Needed 24 times a year, this part frames the hatch of a sea buoy: it tops a tube of 152 mm outside radius, stands on the deck and gives the flat 380 mm cover a seat that must stay dry at 1 m of water. From the tube's axis, the cover's six M8 screws enter renewable M12 x 1.5 inserts at radius 176 mm, every 60° from 30°; two 8 mm guide pins stand at radius 176 mm, at 40° and 140°; twelve M6 screws at radius 174 mm, every 30° from 15°, hold it to the deck and must lie flush under the cover. Two lifting pads, at 0° and 180° beneath the deck, each push up with 3 kN, and the tube's end may sit 4 mm high or low.

The ring must seal upwards, carry lift downwards into the tube and absorb a height error. It is 12 mm thick 5052 plate, which welds to an aluminium tube. A laser-cut blank is milled for the bore, groove and edges, since a seal needs a machined face.

The 152.2 mm radius bore slides over the tube, whose end is meant to stop half way up. With 4 mm of error it still stays 2 mm under the seal face, and the weld goes underneath, away from that face.

A 320 x 3.55 mm O-ring lies in a groove 4.8 mm wide and 2.7 mm deep, squeezed by 24%. The groove sits inside all the screws, so none of them needs a seal against the hatch. It ends at radius 164.9 mm and the M6 countersinks begin at 167.3 mm, leaving a 2.4 mm land. The outer radius of 188 mm leaves 6 mm of metal outside the insert holes.

CAD program (OpenSCAD, mm):

```openscad
// Hatch ring.

$fn = 96;

HATCH_R = 188;
HATCH_T = 12;
WELL_R = 150;
WELL_WALL = 2;
WELL_GAP = 0.2;  // a side, at the tube's springy end: the bore is milled to its girth as welded
SEAL_MEAN_D = 325;
SEAL_GROOVE_W = 4.8;
SEAL_GROOVE_H = 2.7;
// M6, flush under the cover, into clinch nuts in the deck and the lifting pads beneath it
HATCH_SCREW_R = 174;
HATCH_SCREWS = 12;
HATCH_SCREW_START = 15;
GUIDE_D = 8;
GUIDE_BEARINGS = [40, 140];
// the cover's M8, which enter the inserts in this ring
COVER_SCREW_R = 176;
COVER_SCREWS = 6;
COVER_SCREW_START = 30;
INSERT_D = 12;
CHAMFER = 0.5;
CLEARANCE_M6 = 6.6;
SUNK_HEAD = 2.24;  // ISO 10642 head, in screw diameters

bore = WELL_R + WELL_WALL + WELL_GAP;
eps = 0.01;

module polar(r, bearing) {
    rotate(bearing) translate([r, 0, 0]) children();
}

module circle_of(r, count, start = 0) {
    for (k = [0 : count - 1])
        polar(r, start + 360 * k / count) children();
}

module hole(d) {
    translate([0, 0, -eps]) cylinder(d = d, h = HATCH_T + 2 * eps);
}

// 90 degree countersink, its head flush with the top face
module countersunk_hole(d, head_d) {
    sink = (head_d - d) / 2;
    hole(d);
    translate([0, 0, HATCH_T - sink])
        cylinder(r1 = d / 2, r2 = head_d / 2 + eps, h = sink + eps);
}

module ring_profile() {
    difference() {
        polygon([
            [bore, 0],
            [HATCH_R, 0],
            [HATCH_R, HATCH_T - CHAMFER],
            [HATCH_R - CHAMFER, HATCH_T],
            [bore + CHAMFER, HATCH_T],
            [bore, HATCH_T - CHAMFER]
        ]);
        // groove for an O-ring of 3.55 cord
        translate([(SEAL_MEAN_D - SEAL_GROOVE_W) / 2, HATCH_T - SEAL_GROOVE_H])
            square([SEAL_GROOVE_W, SEAL_GROOVE_H + eps]);
    }
}

difference() {
    rotate_extrude($fn = 360) ring_profile();

    circle_of(COVER_SCREW_R, COVER_SCREWS, COVER_SCREW_START)
        hole(INSERT_D);

    for (bearing = GUIDE_BEARINGS)
        polar(COVER_SCREW_R, bearing) hole(GUIDE_D);

    circle_of(HATCH_SCREW_R, HATCH_SCREWS, HATCH_SCREW_START)
        countersunk_hole(CLEARANCE_M6, SUNK_HEAD * 6);
}
```
